A crop-spraying drone of 51 kg stands on two skids, 10,000 of them a year, and each must take its share of a level 3 g landing: 375 N at the middle of each of two foam feet. The skid passes through leg fittings for 25 mm round tube, centred 127 mm to either side of its middle and 42 mm long, each of which fixes it from the side with one 2.9 mm tapping screw. The foam feet, 190 mm long with a 23 mm bore, are pushed on over the ends and must lie clear of the fittings; mud, fertiliser and washing are daily, and the folded drone may be 1,250 mm long.

The fittings ask for 25 mm round tube, so only wall, length and alloy are open. At 800 mm the foam feet fill the outer 190 mm at each end, stay 62 mm clear of the fittings and give a long stance, well inside the transport length.

The ground pushes at the middle of the feet, 305 mm out, and the legs hold at 127 mm. That bends the tube with 375 N x 178 mm = 67 N m. A 1.5 mm wall has a section modulus of 614 mm³, so the stress is 109 MPa, against about 240 MPa yield for 6061-T6.

The tube is sawn from stock and anodised against fertiliser. Both ends are chamfered 0.4 mm inside and out, because a sawn edge would cut the tight foam as it goes on. Two 2.3 mm pilot holes, through one wall only, take the tapping screws.

The part in CadQuery (millimetres):

```python
"""Skid. The tube runs along z from one end at z = 0, so its middle is at z = 400; the tapping screws enter from +x."""

import cadquery as cq

SKID_L = 800
LEG_Y = 127
GEAR_D = 25
GEAR_WALL = 1.5
SKID_PILOT = 2.3
SKID_CHAMFER = 0.4  # outside and inside, at both open ends


def gear_tube(length):
    return cq.Workplane("XY").circle(GEAR_D / 2).circle(GEAR_D / 2 - GEAR_WALL).extrude(length)


pilots = (
    cq.Workplane("YZ")  # sketch in y and z
    .pushPoints([(0, SKID_L / 2 + y) for y in (LEG_Y, -LEG_Y)])
    .circle(SKID_PILOT / 2)
    .extrude(GEAR_D)
)

skid = gear_tube(SKID_L).edges("%CIRCLE").chamfer(SKID_CHAMFER).cut(pilots)

result = skid
```
